A sliding table is driven by a ball screw that lies 35 mm above a ground steel bed. This part holds the screw's fixed end and its servo in line. The datum is the screw's axis at its bearing shoulder, with x toward the motor.

A bearing pair, 32 mm outside, sits at x = 0 to 18 and must have no end play. A lock nut, 24 mm over its corners, follows to x = 28, and the screw ends at x = 54. The servo has a 60 mm square flange, a 50 mm pilot, four M5 screws on a 70 mm circle and a shaft 30 mm long. A coupling of 40 mm diameter and 46 mm length joins the shafts; its clamp screws must stay reachable. The table passes over at 40 mm above the axis. A steel cover 1.5 mm thick lies on the block and closes it over the turning coupling; two M3 button screws hold it at x = 17, 12 mm to each side of the axis. Thrust is 720 N, with peaks of 2,160 N. 80 a year are needed.

Bearing and motor share one block of 6061, so their alignment comes from boring and not from assembly. The motor face lies at x = 92: its shaft then ends at 62, 8 mm from the screw, and the coupling grips both.

The bearing seat is 17.5 mm deep, so the 18 mm pair stands 0.5 mm proud and a retainer plate can clamp it. Behind it, a 27 mm bore clears the lock nut. A pocket, open at the top, gives the coupling 3 mm at its sides and below and lets a key reach its screws. At the coupling's motor end, where the pocket's corners are round, the gap at the sides narrows to 1.5 mm. The 43 mm bore behind the motor pilot lets the coupling in from that end.

The top lies 32 mm above the axis, 8 mm under the table. The cover and its screw heads take 3.15 mm of this and leave 4.85 mm. Four M6 screws hold the block down. Two 8 mm dowel holes, reamed together with the bed, keep it in line with the rails.

The model, in CadQuery:

```python
"""Y drive housing."""

import math
import cadquery as cq


def both(size, middle=0):
    return (middle - size, middle + size)


def grid(xs, ys):
    """Every point of the given x and y."""
    return [(x, y) for x in xs for y in ys]


PITCH = {3: 0.5, 4: 0.7, 5: 0.8, 6: 1, 8: 1.25, 10: 1.5, 12: 1.75, 16: 2}
TAP_DRILL = {3: 2.5, 4: 3.3, 5: 4.2, 6: 5, 8: 6.8, 10: 8.5, 12: 10.2, 16: 14}
CLEARANCE = {3: 3.4, 4: 4.5, 5: 5.5, 6: 6.6, 8: 9, 10: 11, 12: 13.5}
CAP_HEAD = {3: 5.5, 4: 7, 5: 8.5, 6: 10, 8: 13, 10: 16, 12: 18}
FRAME_DOWEL = 8
FRAME_DOWEL_HOLE = 18
SERVOS = {750: (80, 70, 90, 6, 19, 35), 400: (60, 50, 70, 5, 14, 30)}
JOURNALS = {20: (15, 32, 18, 12), 16: (12, 28, 16, 10)}
HOUSING_L, HOUSING_W, HOUSING_POCKET, HOUSING_POCKET_W = 92, 84, (24, 82), 46
HOUSING_BOLTS, HOUSING_DOWELS, MOUNT_GRIP = ((36, 64), both(33)), (14, both(33)), 55
COUPLING_D = 40
NIP = 0.5
COUPLING_COVER_SCREWS = grid([17], both(12))
Y_AXIS = 35


def tapped(body, face, m, depth, points):
    """Threads at their major diameter, with the tap drill three pitches deeper."""
    return (
        body.copyWorkplane(face)
        .pushPoints(points)
        .hole(m, depth)
        .copyWorkplane(face)
        .pushPoints(points)
        .hole(TAP_DRILL[m], depth + 3 * PITCH[m])
    )


def square(circle, middle=0):
    """Four screws at 45 degrees on a bolt circle."""
    return both(circle / 2 / math.sqrt(2), middle)


def retainer_holes(screw):
    return both(JOURNALS[screw][1] / 2 + 2)


watts = 400
height = Y_AXIS

flange, pilot, circle, screw = SERVOS[watts][:4]
bearing, pair = JOURNALS[20][1:3]
top = flange / 2 + 2

bearing_face = cq.Workplane("ZY", origin=(NIP, 0, 0))
motor_face = cq.Workplane("YZ", origin=(HOUSING_L, 0, 0))
top_face = cq.Workplane("XY", origin=(0, 0, top))
bottom_face = cq.Workplane("YX", origin=(0, 0, -height))

housing = cq.Workplane("XY", origin=(NIP, 0, -height)).box(
    HOUSING_L - NIP, HOUSING_W, top + height, centered=(False, True, False)
)

pocket = (
    cq.Workplane("XY", origin=(HOUSING_POCKET[0], 0, -HOUSING_POCKET_W / 2))
    .box(
        HOUSING_POCKET[1] - HOUSING_POCKET[0],
        HOUSING_POCKET_W,
        top + HOUSING_POCKET_W / 2,
        centered=(False, True, False),
    )
    .edges("|Z")
    .fillet(11)
)
housing = housing.cut(pocket)

# Bored seats with their lead-ins
housing = (
    housing.copyWorkplane(bearing_face)
    .hole(bearing, pair - NIP)
    .faces("<X")
    .edges("%CIRCLE")
    .chamfer(0.5)
    .copyWorkplane(bearing_face)
    .hole(bearing - 5, HOUSING_POCKET[0] + 2 - NIP)
)
housing = (
    housing.copyWorkplane(motor_face)
    .hole(pilot, 4)
    .faces(">X")
    .edges("%CIRCLE")
    .chamfer(0.5)
    .copyWorkplane(motor_face)
    .hole(COUPLING_D + 3, 22)
)

housing = tapped(housing, bearing_face, 4, 10, grid(retainer_holes(20), retainer_holes(20)))
housing = tapped(housing, top_face, 3, 7, COUPLING_COVER_SCREWS)
housing = tapped(housing, motor_face, screw, 14, grid(square(circle), square(circle)))

housing = (
    housing.copyWorkplane(top_face)
    .pushPoints(grid(*HOUSING_BOLTS))
    .cboreHole(CLEARANCE[6], CAP_HEAD[6] + 1, top + height - MOUNT_GRIP)
)
housing = (
    housing.copyWorkplane(bottom_face)
    .pushPoints([(y, HOUSING_DOWELS[0]) for y in HOUSING_DOWELS[1]])
    .hole(FRAME_DOWEL, FRAME_DOWEL_HOLE)
)

result = housing
```
